In a robot's hand the servos have an output shaft on one side and nothing on the other. Give the joint's second bearing something to sit on, at the servo's floor and in line with the output.

Datum is the output axis at the floor, z away from the servo, in mm. The case is 40.4 x 20 with 1 mm corner radii, and its short end is at x 10.1. Four M2 case screws sit at x 7.6 and -27.8, y ±7.5. Longer ones may replace them. The servo's lead leaves the short end through a grommet that begins at z -2.3.

The bearing's inner ring, 3 bore and 4.6 outside, is clamped by an M3 screw. It seats at z 6.8 in the elbow and at 7.3 in the finger joint. Its outer ring, from 6.8 diameter outward, must turn free. Sideways load is 6 N. We need 400 a year, the same part for both joints, and owners will change servos.

The bearing must line up with a shaft on the far side of the case, so the case itself does the locating. A rim 2 mm deep fits round the floor with 0.15 mm of play, and longer case screws hold the pad down through its 2 mm plate.

On the axis stands a 9 mm boss, 6.8 mm high, which suits the elbow directly. It takes a heat-set brass M3 insert, because owners will undo that screw and threads cut in plastic would wear. For the finger joint the same insert is set 0.5 mm proud, so one pad serves both. The inner ring sits on the insert's brass end, since the 4 mm bore leaves at most 0.3 mm of plastic under it. The boss tapers to 6.4 mm at its tip and so stays inside the 6.8 mm where the outer ring begins.

A mould for rim, plate and boss in one piece isn't repaid by 400 a year, so the pad is sintered from black PA12 with its boss upward. The 6 N load is slight for a boss this short.

The part in FreeCAD (millimetres):

```python
"""Pivot pad. Caps the servo's floor: its rim centres it, the four case screws hold it, and an insert takes the pivot screw"""

import FreeCAD as App
import Part
from FreeCAD import Vector

SHEET = 1.5
M2_HOLE = 2.4
SERVO_L, SERVO_W = 40.4, 20
SERVO_DOWN = 26.7
SERVO_MID = 10.1  # from the axis to the case's middle, and to its short end
CASE_SCREWS = [(x * (SERVO_L - 5) / 2 - SERVO_MID, y * (SERVO_W - 5) / 2) for x in (1, -1) for y in (1, -1)]
CRADLE_DEPTH = 32
PIVOT_POST_L = 3  # elsewhere in the robot a standoff this long, on a bracket CRADLE_DEPTH deep, carries the bearing; the pad matches its height
PIVOT_DEPTH = CRADLE_DEPTH - SHEET + PIVOT_POST_L  # from the servo's ears to the shoulder of the bearing's inner ring
PAD_T, PAD_RIM_T, PAD_RIM_H, PAD_PLAY, PAD_BOSS_D, PAD_NOSE_D = 2, 1.2, 2, 0.15, 9, 6.4
PAD_H = PIVOT_DEPTH - SERVO_DOWN
INSERT_D = 4


def rounded_box(length, width, height, radius):
    box = Part.makeBox(length, width, height, Vector(-SERVO_MID - length / 2, -width / 2, -PAD_RIM_H))
    return box.makeFillet(radius, [e for e in box.Edges if e.BoundBox.ZLength > height / 2])


def edges_at(shape, z):
    return [e for e in shape.Edges if abs(e.CenterOfMass.z - z) < 1e-4]


length, width = SERVO_L + 2 * PAD_PLAY, SERVO_W + 2 * PAD_PLAY
pad = rounded_box(length + 2 * PAD_RIM_T, width + 2 * PAD_RIM_T, PAD_RIM_H + PAD_T, 1 + PAD_RIM_T)
pad = pad.cut(rounded_box(length, width, PAD_RIM_H, 1))
mouth = [
    e
    for e in edges_at(pad, -PAD_RIM_H)
    if all(abs(v.X + SERVO_MID) < length / 2 + 0.01 and abs(v.Y) < width / 2 + 0.01 for v in e.Vertexes)
]
pad = pad.makeChamfer(0.3, mouth)
pad = pad.makeFillet(0.5, edges_at(pad, PAD_T))

boss = Part.makeCylinder(PAD_BOSS_D / 2, PAD_H)
boss = boss.makeChamfer((PAD_BOSS_D - PAD_NOSE_D) / 2, edges_at(boss, PAD_H))  # clear of the bearing's outer ring
pad = pad.fuse(boss).removeSplitter()

holes = [Part.makeCylinder(INSERT_D / 2, PAD_H + PAD_RIM_H + 2, Vector(0, 0, -PAD_RIM_H - 1))]
for x, y in CASE_SCREWS:
    holes.append(Part.makeCylinder(M2_HOLE / 2, PAD_T + PAD_RIM_H + 2, Vector(x, y, -PAD_RIM_H - 1)))
pad = pad.cut(holes)

result = pad
Part.show(result)
```
